The front of a junction box needs a lid that also carries the end of a flexible conduit.

- The box is 102 mm square, open at the front. Origin: the centre of its front.
- Two M4 nuts are fixed behind ears at (−42.5, −42.5) and (42.5, 42.5). The screws have heads 8 mm across.
- A fitting for 1/2 in conduit, which needs a 22.2 mm hole, goes through at the centre and is held by a lock nut.
- The electrician has one hand on the lid and its conduit, so only one screw should have to come right out.
- Mains terminals are inside: finger-proof when shut.
- Load: the conduit's own weight and the odd tug.
- Dry plant room, 600 boxes a year.

A flat plate is enough: 102 × 102 mm in 1.2 mm galvanised sheet, punched on a turret and not folded. It covers the box's edges and bears on the two ears. The conduit's fitting clamps the plate at its centre, through a 22.2 mm hole.

The upper corner has a plain 4.5 mm hole. The lower one has a keyhole: a 4.5 mm slot that runs 9 mm toward the centre and ends in a 9 mm hole, which passes the 8 mm screw head. To open the box, the electrician takes out the upper screw, slackens the lower one, slides the lid down and outward along the diagonal and lifts it off over the head. To close it, the lid goes over the lower head, is slid back up and is held there while the upper screw is started.

With the upper screw in, the lid can't slide, so the keyhole can't let go by itself.

The part in CadQuery (millimetres):

```python
"""Junction lid."""

import cadquery as cq

TG = 1.2
CLEAR = {3: 3.4, 4: 4.5, 5: 5.5, 6: 6.6}
CONDUIT_HOLE = 22.2  # for 1/2 in conduit fittings
JBOX_W = 102
LID_SCREW = 42.5
KEYHOLE_D = 9
KEYHOLE_L = 9
LID_SCREWS = [(s * LID_SCREW, s * LID_SCREW) for s in (-1, 1)]

keyhole = (
    cq.Workplane(cq.Plane(origin=(*LID_SCREWS[0], 0), xDir=(1, 1, 0), normal=(0, 0, 1)))
    .moveTo(KEYHOLE_L / 2, 0)
    .slot2D(KEYHOLE_L + CLEAR[4], CLEAR[4])
    .extrude(TG)
    .moveTo(KEYHOLE_L, 0)
    .circle(KEYHOLE_D / 2)
    .extrude(TG)
)

lid = (
    cq.Workplane("XY")
    .rect(JBOX_W, JBOX_W)
    .circle(CONDUIT_HOLE / 2)
    .pushPoints([LID_SCREWS[1]])
    .circle(CLEAR[4] / 2)
    .extrude(TG)
    .cut(keyhole)
)

result = lid
```
